While a vacuum coater's jar is hoisted 650 mm, this part keeps its greased 40 mm steel ram from turning, by an upright keyway 10 mm wide whose floor lies 16 mm from the ram's axis. It sits in a split aluminium guide, in an upright slot 20 mm wide and 67 mm high between rounded ends that runs from 25 to 66 mm from that axis, and reaches the ram through a slot 10.2 mm wide and 41 mm high in a bush of 50 mm outside diameter; the guide offers 8 mm reamed holes 44 mm out and 20 mm below mid-height, and upright slots 8 mm wide 20 mm above it. The worst load is a 250 N push on the jar, 436 mm from the ram's axis, and the keyway may come down on the key 6° out of line, as the ram is free to swing at the top of its stroke. A swung jar that is lowered comes to rest on the key's top, with up to 1 kN; 30 a year are needed.

CuSn12 bronze slides on the steel ram, and the key is milled from flat bar with both tongue flanks cut from one zero, so that they lie true to each other.

The tongue is 9.94 mm wide and 30 mm high, and stops 0.5 mm short of the keyway's floor. The push gives 250 × 436/17.9 = 6.1 kN on it. That is 87 MPa on the 25 x 2.8 mm of straight flank inside the keyway, and 6,100 × 7.3/(25 × 9.94²/6) = 108 MPa in bending where the tongue leaves the body. A resting jar bends it by only 1,000 × 7.3/(9.94 × 30²/6) = 5 MPa.

Its top 5 mm narrows by 2.2 mm on each side, to catch a keyway 6° out of line. At the keyway's mouth, 19.3 mm out, the tip then reaches 19.3 × tan 6° + 2.77/cos 6° = 4.8 mm from the keyway's middle, within its half width of 5 mm; narrowed by only 2 mm, it would touch. The gap at the floor serves the same 6°: the tip's upper corners lie 16.5 × cos 6° − 2.77 × sin 6° = 16.1 mm out, 0.1 mm clear of the keyway's flat floor. With a gap of 0.3 mm they would lie 15.9 mm out, 0.1 mm too deep, and the key would catch only 5°.

The body, 19.9 x 66 mm, fills the guide's slot but starts 0.2 mm clear of the bush. Two 8 mm cross holes take dowels. The lower one sets the key's height and carries a jar that rests on the key; the upper one, free to slide in its slots, only stops it from tipping.

CAD program (CadQuery, mm):

```python
"""Guide key."""

import cadquery as cq

BOTH = (-1, 1)
GUIDE_X = (-64, 66)
BUSH_D = 50
KEY_W, KEY_ZC, KEY_H, TONGUE_W, TONGUE_H, KEYWAY_X = 20, 1164, 66, 10, 30, 16
TONGUE_LEAD = (2.2, 5)  # across and along: it leads a jar that is 6 degrees off into line
KEY_DOWELS = [(44, KEY_ZC + j * 20) for j in BOTH]

half, top, (across, along) = TONGUE_W / 2 - 0.03, TONGUE_H / 2, TONGUE_LEAD
flank = [(half, -top), (half, top - along), (half - across, top)]

x0, x1 = BUSH_D / 2 + 0.2, GUIDE_X[1] - 4
key = cq.Workplane("YZ", origin=(x0, 0, 0)).rect(KEY_W - 0.1, KEY_H).extrude(x1 - x0)
tongue = (
    cq.Workplane("YZ", origin=(KEYWAY_X + 0.5, 0, 0))  # its corners clear the keyway's flat floor at 6 degrees
    .polyline(flank + [(-y, z) for y, z in flank[::-1]])
    .close()
    .extrude(BUSH_D / 2)
)
dowels = (
    cq.Workplane("XZ")
    .pushPoints([(x, z - KEY_ZC) for x, z in KEY_DOWELS])
    .circle(8 / 2)
    .extrude(KEY_W / 2, both=True)
)

result = key.union(tongue).cut(dowels)
```
